- Supports a 15 mm plastic table slab beside an opening through which a punching tool works. Without support there, the slab would sink as the sheet is clamped.
- Datum: the table's centre, x to the side, y rearwards, heights from the floor.
- It is welded at one end only, to the side of a 40 mm square steel joist. That side lies at x = 280, and the joist spans heights 715 to 755 mm. The weld is centred on y = 30.
- The slab's underside is at 755 mm. Its opening reaches to x = 50, where hands and a key come through at tool changes.
- A moving arm sweeps out to x = 31.5 below the slab.
- Worst load: 500 N down on the free end.
- Two a station, one each side: 720 a year, for dry rooms.

This is a cantilever, because the moving arm leaves nothing to hold its inner end. It runs 223.5 mm from the joist and stops at x = 56.5, 25 mm clear of the arm, which is the gap that a finger needs not to be crushed. Run on to the opening's edge, it would leave only 18.5 mm. The slab overhangs it by 6.5 mm, little for a thickness of 15 mm.

The slab's own edge can still crush a finger: at x = 50 it leaves 19.5 mm to the die's holder, which rides on the arm and sweeps out to x = 30.5. I ask the slab's designer to widen the opening by 6.5 mm a side, to x = 56.5, which leaves 26 mm. The machine's stop button must be pressed before hands go in.

I take 40 × 40 × 2 mm square tube in S235, the height of the joist, so that top faces line up under the slab and the weld can run all round. The bead on top is ground flush, or the slab would ride on it. With 500 N on the tip, the root sees 500 × 223.5 / 3,540 = 32 MPa, and the tube itself bends 0.13 mm at the tip.

A flat bar on edge could carry the load, but would give the slab only a narrow seat. The tube is sawn square at both ends, needs no holes and is coated with the frame.

The model, in build123d:

```python
"""Well joist."""

from build123d import *

TUBE, TUBE_WALL, TUBE_R = 40, 2, 3
HALF = TUBE / 2
BASE_W = 1120
PEDESTAL = 280
OUTER_X = BASE_W / 2
KNEE_X = OUTER_X - PEDESTAL
ARM_SWEEP, FINGER_GAP = 31.5, 25  # the moving arm's reach to the side, and the gap that does not crush a finger
WELL_JOIST_L = KNEE_X - ARM_SWEEP - FINGER_GAP
CUT = Mode.SUBTRACT


def outline(plane, points, radii=()):
    """A polygon; radii: (corner's number, radius) pairs."""
    with BuildSketch(plane) as sketch:
        Polygon(*points, align=None)
        for k, radius in radii:
            fillet(sketch.vertices().sort_by_distance((*points[k], 0))[0], radius)
    return sketch.sketch


def rounded(plane, w, h, r, spots=((0, 0),)):
    with BuildSketch(plane) as sketch:
        with Locations(*spots):
            RectangleRounded(w, h, r)
    return sketch.sketch


def tube(length, mitres=(), size=TUBE):
    """Square tube along x, about its middle; mitres: the ends that are cut back at 45 degrees towards +y."""
    extrude(rounded(Plane.YZ, size, size, TUBE_R), length / 2, both=True)
    extrude(rounded(Plane.YZ, size - 2 * TUBE_WALL, size - 2 * TUBE_WALL, TUBE_R - TUBE_WALL), length / 2, both=True, mode=CUT)
    for s in mitres:
        extrude(outline(Plane.XY, [(s * (length / 2 + HALF), -TUBE), (s * (length / 2 + HALF), TUBE), (s * (length / 2 - 3 * HALF), TUBE)]), TUBE, both=True, mode=CUT)


length = WELL_JOIST_L
mitres = ()

with BuildPart() as part:
    tube(length, mitres)

result = part.part
```
